A coupling gear in a gripper turns on a fixed pin. Design that pin.

1. Datum: the floor of the gear's well in the aluminium housing. In the floor is a 6 mm hole, 8 mm deep (5.8 mm wide over the last 0.5 mm), with a small knock-out hole behind it. The pin must stay in this hole for good while the rest is assembled.
2. The cover's face stands 13.3 mm from the floor. The cover has a 6 mm hole, 9.5 mm deep, and must come off by hand.
3. Between them the gear runs on two PTFE-lined bushes of 6 mm bore and 4 mm length, one at each end of the gap.
4. Worst load: 1,286 N sideways, shared by the bushes. The gear swings 1.4 turns each stroke, for two million cycles.
5. 400 a year, greased, 5 to 80 °C.

Held only in the floor, the pin would be a cantilever: 1,286 N × 6.65 mm is 8.6 N m, about 400 MPa in a 6 mm pin, and the gear would tilt. So it reaches into the cover as well. Each bush then loads it about 2 mm from a support, and the stress falls to roughly 65 MPa.

The length is 30 mm: 8 in the housing, 13.3 across the gap and 8.7 in the cover, short of that hole's bottom. The pin has two diameters. The first 8 mm measure 6.03 mm and press into the housing. The rest measures 5.98 mm, so bushes and cover slide on freely. Chamfers of 0.7 mm lead both ends in.

The bushes' lining wants a hard, smooth partner, so I choose 100Cr6, turned in two holdings, hardened and ground.

The part in CadQuery (millimetres):

```python
"""Axle. Its pressed end is at z = 0, the well's floor at z = -8, and the end in the cover at z = -30."""

import cadquery as cq

AXLE_D, AXLE_PLAY, AXLE_PRESS, AXLE_L, AXLE_IN, AXLE_LEAD = 6, 0.02, 0.03, 30, 8, 0.7

r, seat = (AXLE_D - AXLE_PLAY) / 2, (AXLE_D + AXLE_PRESS) / 2
axle = (
    cq.Workplane("XZ")
    .polyline([
        (0, 0),
        (seat - AXLE_LEAD, 0),
        (seat, -AXLE_LEAD),
        (seat, -AXLE_IN),
        (r, -AXLE_IN),
        (r, AXLE_LEAD - AXLE_L),
        (r - AXLE_LEAD, -AXLE_L),
        (0, -AXLE_L),
    ])
    .close()
    .revolve(360, (0, 0, 0), (0, 1, 0))
)

result = axle
```
